An air cylinder has to rock 3.4° on an axis behind its rear face. This bar joins it to two bronze bushes. From the rocking axis and the bar's middle:
- The cylinder's rear face is 2.5 mm in front of the axis. It gives support only to 19.2 mm each side.
- Two 8-32 bolts, 24.04 mm each side, stand 17.15 mm out of that face. Each takes a 1 mm lock washer and a 3.3 mm nut behind the bar. Tightened to 1.5 N m, each pulls about 1.8 kN.
- The bushes have 8 mm bores, 8 mm long. Their inner faces are 59.2 mm apart.

The cylinder pushes back with 500 N and pulls with 375 N, once a minute, in room air at up to 80 °C. Yearly need: 400.

I turn the bar from 12.7 mm stock, with a 7.95 mm journal, 8 mm long, at each end. The journals rock in bronze, so I want a hard steel: 17-4PH.

Two milled flats seat the cylinder and the nuts, 2.5 mm in front of the axis and 5.3 mm behind it. The bar is then 7.8 mm thick, and the bolts still show 5 mm beyond their nuts.

The bolts pull 4.8 mm outside the supported face, so they bend the bar more than the cylinder does. At the edge of support the moment is 1,800 N × 4.8 mm + 250 N × 14.3 mm = 12.2 N m, about 120 MPa. That is low for this steel, even with a cycle every minute.

The thick part is 58.6 mm long and floats 0.6 mm between the bush flanges, so it cannot bind if the bushes stand slightly out of place.

The model, in FreeCAD:

```python
"""Trunnion bar."""

import math
import FreeCAD as App
import Part
from FreeCAD import Vector

NO8_CLEAR = 4.6
CHAMFER = 0.4
BRACKET_X = 35.4
ARM_T = 7.6
PIVOT_D = 8
PIVOT_FLANGE_T = 2
BAR_D, BAR_SEAT, BAR_BACK, BAR_END_PLAY = 12.7, 2.5, 5.3, 0.6
JOURNAL_L, JOURNAL_PLAY = 8, 0.05
BAR_L = 2 * (BRACKET_X - PIVOT_FLANGE_T) - ARM_T - BAR_END_PLAY
LUG_R = 34 / math.sqrt(2)

X = Vector(1, 0, 0)

journals = Part.makeCylinder((PIVOT_D - JOURNAL_PLAY) / 2, BAR_L + 2 * JOURNAL_L,
                             Vector(-BAR_L / 2 - JOURNAL_L, 0, 0), X)
journals = journals.makeChamfer(CHAMFER, [e for e in journals.Edges if isinstance(e.Curve, Part.Circle)])
bar = Part.makeCylinder(BAR_D / 2, BAR_L, Vector(-BAR_L / 2, 0, 0), X)
bar = bar.fuse(journals).removeSplitter()

cutters = []
for z in (BAR_SEAT, -BAR_BACK - BAR_D):  # flats for the cylinder and the nuts
    cutters.append(Part.makeBox(BAR_L, BAR_D, BAR_D, Vector(-BAR_L / 2, -BAR_D / 2, z)))
for x in (-LUG_R, LUG_R):
    cutters.append(Part.makeCylinder(NO8_CLEAR / 2, BAR_D, Vector(x, 0, -BAR_D / 2)))

result = bar.cut(cutters).removeSplitter()
Part.show(result)
```
